Two of these carry each bottom roller of a crawler track on its fixed shaft, which is hardened and ground to 59.92 mm; each bears 12.3 kN at up to 90 rpm, in oil, and also takes the roller's side thrust against a standing collar of ductile iron. From the roller's end face, the collar's face lies 1 mm outside and the 70 mm seat, 60 mm deep, begins 15.5 mm inside, while the ring of a metal face seal with a 92 mm bore fills the space around. The roller may float 0.3 mm at each end, and 1,440 are needed a year.

Radial load slides on hardened steel and side thrust on ductile iron. Phosphor bronze runs well on either in oil, so one flanged bush takes both. The flange is 16.2 mm long: 15.5 mm of recess plus the 1 mm gap, less 0.3 mm of float. At 88 mm diameter it stays 2 mm clear of the seal ring.

The sleeve is 58 mm long, so it ends 2 mm short of the seat's bottom. Pressing brings only the sleeve's bore to size, so its 58 mm carry the load: 12,300 / (60 × 58) = 3.5 MPa, still low for phosphor bronze.

The outside is 70.09 mm, for a press fit. Pressing closes the sleeve's bore by about 0.1 mm, so the bore is turned to 60.1 mm and ends there with 0.08 mm of play. The flange is not squeezed, so its bore stays near 60.1 mm, with up to 0.18 mm of play. Seat and bore are turned in one chucking, which keeps them concentric in a wall of only 5 mm. A groove 6 mm wide and about 1.5 mm deep runs the full length and brings oil to the thrust face.

CAD program (build123d, mm):

```python
"""Wheel bush. z = 0 is the flange's shoulder, 15.5 mm inside the roller's end face; +z points out to the collar."""

from collections import namedtuple
from build123d import *

PRESS = 0.09
END_PLAY = 0.3
Bearing = namedtuple("Bearing", "shaft bush nose seal pin length room")
ROLLER_BEARING = Bearing(60, 70, 88, 116, 12, 58, (84, 40))
BUSH_SHRINK = 0.1
OIL_GROOVE = (6, 1.5)
FACE_SEAL_DEPTH = 15.5
FACE_GAP = 1
BUSH_FLANGE = FACE_SEAL_DEPTH + FACE_GAP - END_PLAY


def mouth(d, z, way, chamfer=1):
    """The chamfered mouth of a bore that opens at z toward way."""
    return [(d / 2 + chamfer, z), (d / 2, z - way * chamfer)]


def bush_outside(bearing):
    seat = (bearing.bush + PRESS) / 2
    return [(bearing.bush / 2 - 1, -bearing.length), (seat, 2 - bearing.length), (seat, 0), (bearing.nose / 2, 0), (bearing.nose / 2, BUSH_FLANGE)]


def outline(corners, plane=Plane.XY):
    """A sketch through corners (u, v) or, rounded, (u, v, radius)."""
    points = [c[:2] for c in corners]
    if sum(a[0] * b[1] - b[0] * a[1] for a, b in zip(points, points[1:] + points[:1])) < 0:
        points.reverse()
    with BuildSketch() as sketch:
        Polygon(*points, align=None)
        for u, v, radius in (c for c in corners if len(c) == 3):
            fillet(sketch.vertices().sort_by_distance((u, v, 0))[0], radius)
    return plane * sketch.sketch


def half_section(corners):
    return outline(corners, Plane.XZ)


def oil_groove(shaft):
    half, floor = OIL_GROOVE[0] / 2, shaft / 2 + OIL_GROOVE[1]
    return outline([(0, -half), (floor, -half), (floor, half), (0, half)])


bearing = ROLLER_BEARING

bore = bearing.shaft + BUSH_SHRINK
with BuildPart() as bush:
    revolve(half_section(bush_outside(bearing) + mouth(bore, BUSH_FLANGE, 1) + mouth(bore, -bearing.length, -1)[::-1]), Axis.Z)
    extrude(oil_groove(bearing.shaft), bearing.length, both=True, mode=Mode.SUBTRACT)

result = bush.part
```
